- Carries current and motion into a vacuum interrupter: 630 A steadily, 20 kA in a fault, 2,330 N of contact force, 9 mm of travel.
- Datum: z = 0 is the underside of the current block; z runs toward the contact, breaker open.
- Block: slot 20.1 mm wide, floor at z = 8, top at z = 15. An M12 stud comes up through it to z = 30 and clamps the joint.
- Guide: 24.3 mm bore, z = 56 to 87. Its key, 3.4 mm wide and reaching to 10.3 mm from the axis, ends at z = 64 and must keep the bellows from being twisted.
- Bellows shield: 24.1 mm hole, brazed on with its upper face at z = 116.5.
- Contact cup: 16 mm hole in a 6 mm floor, brazed on at z = 126.
- 3,600 a year.

Shield and cup are brazed on in vacuum, so the copper must be oxygen-free, or it gives off gas. Brazing also leaves it soft, which shapes the cold end: the M12 thread is 24 mm deep, twice its diameter.

The stem is 24 mm thick. Its weakest section is at the foot, where thread, flats and keyway leave about 295 mm². That gives 630/295 = 2.1 A/mm², and 2,330/295 = 8 N/mm² from the contact force.

Two flats, 20 mm apart, sit in the block's slot and take the tightening torque. A keyway 4 mm wide and 2 mm deep runs from the foot to z = 68, past the guide's key when open. Above, a 32 mm head gives the shield a shoulder and the cup a broad seat, and a 15.9 mm spigot centres the cup.

It is turned in two holdings, then milled. The foot is silvered after brazing, for a joint that stays low in resistance.

The model, in build123d:

```python
"""Moving stem. Its silvered foot stands on the floor of the block's slot, which holds it by two flats. z = 0 is the block's underside."""

import math
from build123d import *

LEAD_IN = 0.5
PITCHES = {3: 0.5, 4: 0.7, 5: 0.8, 6: 1, 8: 1.25, 10: 1.5, 12: 1.75}
CONTACT_T = 4
CUP_H = 18
CUP_FLOOR = 6
STEM_D = 24
STEM_SPIGOT_D = 16
STEM_Z = 348
STEM_KEY_W = 4
STEM_KEY_DEPTH = 2
ENVELOPE_Z = 429
SEAL_RING_L = 5
LOW_CAP_Z = ENVELOPE_Z - SEAL_RING_L
CAP_T = 1.5
CAP_H = 12
SHIELD_T = 1
BELLOWS_L = 50
BOTTLE_LOW_Z = LOW_CAP_Z - CAP_H
BELLOWS_Z = BOTTLE_LOW_Z + CAP_T
MOVING_FACE_Z = 496
MOVING_CUP_Z = MOVING_FACE_Z - CONTACT_T - CUP_H
STEM_HEAD_D = 32
STEM_KEY_END = BOTTLE_LOW_Z + 2 - STEM_Z
BLOCK_H = 15
BLOCK_FLOOR = 8
STEM_FLATS = 20
ROD_THREAD = 12
STEM_THREAD_L = 24
BASE = (Align.CENTER, Align.CENTER, Align.MIN)


def corners_of(sketch, points):
    return [vertex for vertex in sketch.vertices() if any(math.dist((vertex.X, vertex.Y), point) < 0.001 for point in points)]


def outline(*corners, plane=Plane.XY):
    """A face through the corners; a third number rounds that corner."""
    with BuildSketch(plane) as sketch:
        Polygon(*[corner[:2] for corner in corners], align=None)
        for radius in sorted({corner[2] for corner in corners if len(corner) > 2}):
            fillet(corners_of(sketch, [corner[:2] for corner in corners if corner[2:] == (radius,)]), radius)
    return sketch.sketch


def profile(*corners):
    """Half a section, as (radius, z), to revolve about z."""
    return outline(*corners, plane=Plane.XZ)


def stepped(start, *steps):
    """Half section of a shaft from z = start; each step is (diameter, z of its end), and may add a radius for its corners. Both ends are chamfered."""
    corners, z = [], start
    for d, end, *radius in steps:
        corners += [(d / 2, z, *radius), (d / 2, end, *radius)]
        z = end
    first, last = corners[0][0], corners[-1][0]
    return profile((0, start), (first - LEAD_IN, start), (first, start + LEAD_IN), *corners[1:-1],
                   (last, z - LEAD_IN), (last - LEAD_IN, z), (0, z))


def tapped(d, depth):
    """The room of a blind tapped hole down from z = 0: thread, three pitches of core hole, drill point."""
    core, floor = (d - PITCHES[d]) / 2, -depth - 3 * PITCHES[d]
    with BuildPart() as room:
        revolve(profile((0, 0), (d / 2, 0), (d / 2, -depth), (core, -depth), (core, floor), (0, floor - 0.6 * core)), Axis.Z)
    return room.part


shoulder, top = BELLOWS_Z + BELLOWS_L + SHIELD_T - STEM_Z, MOVING_CUP_Z - STEM_Z
with BuildPart() as stem:
    revolve(stepped(BLOCK_FLOOR, (STEM_D, shoulder), (STEM_HEAD_D, top), (STEM_SPIGOT_D - 0.1, top + CUP_FLOOR)), Axis.Z)
    with Locations(Pos(0, 0, BLOCK_FLOOR) * Rot(180, 0, 0)):
        add(tapped(ROD_THREAD, STEM_THREAD_L), mode=Mode.SUBTRACT)
    with GridLocations(STEM_FLATS + STEM_D, 0, 2, 1):
        Box(STEM_D, STEM_D, BLOCK_H + 1, align=BASE, mode=Mode.SUBTRACT)
    with BuildSketch(Plane.XZ.offset(STEM_D / 2 - STEM_KEY_DEPTH)):  # the guide's key runs here, so the bellows isn't twisted
        SlotCenterToCenter(2 * STEM_KEY_END, STEM_KEY_W, rotation=90)
    extrude(amount=STEM_KEY_DEPTH, mode=Mode.SUBTRACT)

result = stem.part
```
